This is the front half of the lid over a robot's electronics, removable for service. Coordinates are from the robot's centre, x left, y back, mm.

- It rests on flanges of the body wall, whose outline is 470 × 540 with 100 mm corners. The flanges reach 16 in from the outside.
- Each front corner has a recess 85 × 85, inner radius 25, which stays open.
- The rear lid starts at y 0.5; keep a 1 mm gap.
- M3 nuts in the flanges at (±226, -132), (±226, -17), (±105, -261), and in the top of the sensor's bracket, on which the lid rests too, at (±52, -224), (±52, -192). The wall is welded, so expect its nuts to be some tenths out.
- A sensor's plate, 76 × 86, stands through the lid at (0, -206) and stays when the lid comes off.
- A cable grommet for a 36 × 24 opening at (-15, -113), and a cable tie at (-28, -23).

The top carries no payload, only a hand: 50 N at mid-seam. 200 a year.

A flat lid with many openings suits laser cutting: DC01, 1.5 mm, powder coated. One bend is all it needs.

That bend is along the seam, the only long edge without support, which spans about 440 mm. A flange turned down to 12 mm overall, 410 mm long, stiffens it. With 50 N in the middle the moment is 5.5 N m; taking 30 mm of the lid with the flange, that gives about 95 MPa. The same strip left flat would see about 490 MPa and stay bent. Slots at the flange's ends relieve the bend.

The screw holes are 4 mm for M3, which takes up the welded wall's errors. The sensor's opening is 77 × 87 mm, half a millimetre clear all round, so the lid lifts off past the plate and the sensor keeps its setting.

The grommet's opening has 2 mm corners. A pair of narrow slots takes the cable tie, and there is one slit 100 mm long on the right.

CAD program (CadQuery, mm):

```python
"""Front deck."""

import cadquery as cq

WIDTH, LENGTH, CORNER_R = 470, 540, 100
DECK_Z = 260
DECK_T = 1.5
THIN_BEND_R = 1
DECK_UNDER = DECK_Z - DECK_T
RECESS = 85
RECESS_R = 25
TIE_SLOT_L, TIE_SLOT_W, TIE_SLOT_GAP = 14, 1.5, 5  # pairs of slots for cable ties
TIE_DECK = (-28, -23)
SEAM_GAP, SEAM_FLANGE, SEAM_HALF = 1, 12, 205  # flanges under the seam
DECK_SLIT_X, DECK_SLIT_Y, DECK_SLIT_L = -102, -60, 100
SCREW_INSET, SIDE_SCREW_YS, FRONT_SCREW_X = 9, (-132, -17), 105
MAST_SCREW_X, MAST_SCREW_YS = 52, (-224, -192)
LARGE_PORT, LARGE_PORT_AT = (36, 24), (-15, -113)
SCANNER_Y = -206
SCANNER_PLATE = (76, 86)
WIDE = {3: 4, 4: 5, 6: 7}  # clearance holes that meet a welded piece


def both(value):
    return (value, -value)


def grid(xs, ys):
    return [(x, y) for x in xs for y in ys]


def window(face, point, size, radius, depth):
    """Cutter for a rectangular opening with rounded corners."""
    return face.pushPoints([point]).rect(*size).extrude(-depth).edges("|Z").fillet(radius)


EDGE_SCREWS = grid(both(WIDTH / 2 - SCREW_INSET), SIDE_SCREW_YS) + grid(both(FRONT_SCREW_X), [SCREW_INSET - LENGTH / 2])
MAST_SCREWS = grid(both(MAST_SCREW_X), MAST_SCREW_YS)
DECK_SCREWS = EDGE_SCREWS + MAST_SCREWS

edge, top = -SEAM_GAP / 2, cq.Workplane("XY", origin=(0, 0, DECK_Z))
root = edge - (THIN_BEND_R + DECK_T)

recesses = (
    top.pushPoints(grid(both(WIDTH / 2), [-LENGTH / 2]))
    .rect(2 * RECESS, 2 * RECESS)
    .extrude(-DECK_T)
    .edges("|Z")
    .fillet(RECESS_R)
)

flange = (
    cq.Workplane("YZ")
    .moveTo(edge, DECK_Z - SEAM_FLANGE)
    .lineTo(edge, DECK_Z - THIN_BEND_R - DECK_T)
    .tangentArcPoint((root, DECK_Z), relative=False)
    .lineTo(root - 1, DECK_Z)
    .lineTo(root - 1, DECK_UNDER)
    .lineTo(root, DECK_UNDER)
    .tangentArcPoint((edge - DECK_T, DECK_UNDER - THIN_BEND_R), relative=False)
    .lineTo(edge - DECK_T, DECK_Z - SEAM_FLANGE)
    .close()
    .extrude(SEAM_HALF, both=True)
)

deck = (
    top.pushPoints([(0, (edge - LENGTH / 2) / 2)])
    .rect(WIDTH, LENGTH / 2 + edge)
    .extrude(-DECK_T)
    .edges("|Z and <Y")
    .fillet(CORNER_R)
    .cut(recesses)
    .cut(top.rect(2 * SEAM_HALF, 2 * abs(root)).extrude(-DECK_T))
    # bend reliefs
    .pushPoints(grid(both(SEAM_HALF + DECK_T / 2), [0]))
    .slot2D(2 * (abs(root) + DECK_T) + DECK_T, DECK_T, 90)
    .cutBlind(-DECK_T)
    .union(flange)
    .pushPoints(DECK_SCREWS)
    .circle(WIDE[3] / 2)
    .cutBlind(-DECK_T)
    .cut(window(top, (0, SCANNER_Y), [v + 1 for v in SCANNER_PLATE], 2, DECK_T))
    .cut(window(top, LARGE_PORT_AT, LARGE_PORT, 2, DECK_T))
    .pushPoints([(DECK_SLIT_X, DECK_SLIT_Y)])
    .slot2D(DECK_SLIT_L, DECK_T, 90)
    .cutBlind(-DECK_T)
    .pushPoints([(TIE_DECK[0], TIE_DECK[1] + step) for step in both(TIE_SLOT_GAP / 2)])
    .slot2D(TIE_SLOT_L, TIE_SLOT_W)
    .cutBlind(-DECK_T)
)

result = deck
```
